A guide robot has a box for a head, and this is the box without its floor.

- Datum: the middle of the open bottom; y to the back, z up.
- Floor: a tray 113.8 × 103.8 mm (x by y) with an 8 mm rim, bonded in at z = 0.
- Ceiling: a cross with arms 113.4 and 103.4 mm long is bonded under it and centred by the walls. The arms' ends have 1 mm chamfers. A mast below it ends at z = 116.7.
- Face, at the front: two 36 mm eyes glued on at x = ±27, z = 71, and a 48 mm wide smile at z = 33. No joint may show there.
- A small servo nods the head, so the shell may weigh 80 g at most.
- Visitors may shove the face with 100 N. It may give, but not break.
- Dark, indoors, 10 a year, no tooling.

Folding beats forming here: a vacuum-formed box this deep needs a tool and thins at its corners. I laser a cross-shaped blank from 1 mm ABS, fold the four walls down hot over a form, and cement the corners. ABS also takes solvent cement, which bonds the floor and the ceiling's cross.

The box is 116 × 106 × 118 mm. Its ceiling at z = 117 clears the mast by 0.3 mm. The front and back walls have the full width and the side walls fit between them, so the corner joints open to the sides and the face is one clean sheet. The inner bend radius is 1 mm, which the cross's chamfers clear.

At 1 mm the shell weighs about 67 g; at 2 mm it would be near 135 and over the limit. The price is a face that flexes by some millimetres under a 100 N hand. ABS should spring back, but that needs a test.

CAD program (CadQuery, mm):

```python
"""Head shell. One sheet: the top with four walls folded down and cemented at the corners. The origin is the middle of its open bottom."""

import cadquery as cq

HEAD_W = 116
HEAD_D = 106
HEAD_H = 118
HEAD_T = 1
HEAD_BEND = 1
HEAD_SEAM = 0.1
SIDES = (-1, 1)


def bent_strip(plane, half, height, t, r):
    """The section of a bent sheet: a top with two walls folded down at -half and half, r being the inner radius of the bends."""
    inner, under, fold = half - t, height - t, t + r
    return (
        cq.Workplane(plane)
        .moveTo(-half, 0)
        .lineTo(-half, height - fold)
        .tangentArcPoint((fold, fold))
        .lineTo(half - fold, height)
        .tangentArcPoint((fold, -fold))
        .lineTo(half, 0)
        .lineTo(inner, 0)
        .lineTo(inner, under - r)
        .tangentArcPoint((-r, r))
        .lineTo(r - inner, under)
        .tangentArcPoint((-r, -r))
        .lineTo(-inner, 0)
        .close()
    )


HEAD_FOLD = HEAD_T + HEAD_BEND
HEAD_SIDE_W = HEAD_D - 2 * (HEAD_T + HEAD_SEAM)

shell = cq.Workplane("XY")
for plane, half, length, width in (("YZ", HEAD_D / 2, HEAD_W - 2 * HEAD_FOLD, HEAD_W), ("XZ", HEAD_W / 2, HEAD_D - 2 * HEAD_FOLD, HEAD_SIDE_W)):
    strip = bent_strip(plane, half, HEAD_H, HEAD_T, HEAD_BEND).extrude(length / 2, both=True)
    # below the fold the walls reach to the corners
    walls = (
        cq.Workplane(plane)
        .pushPoints([(s * (half - HEAD_T / 2), (HEAD_H - HEAD_FOLD) / 2) for s in SIDES])
        .rect(HEAD_T, HEAD_H - HEAD_FOLD)
        .extrude(width / 2, both=True)
    )
    shell = shell.union(strip.union(walls))

result = shell
```
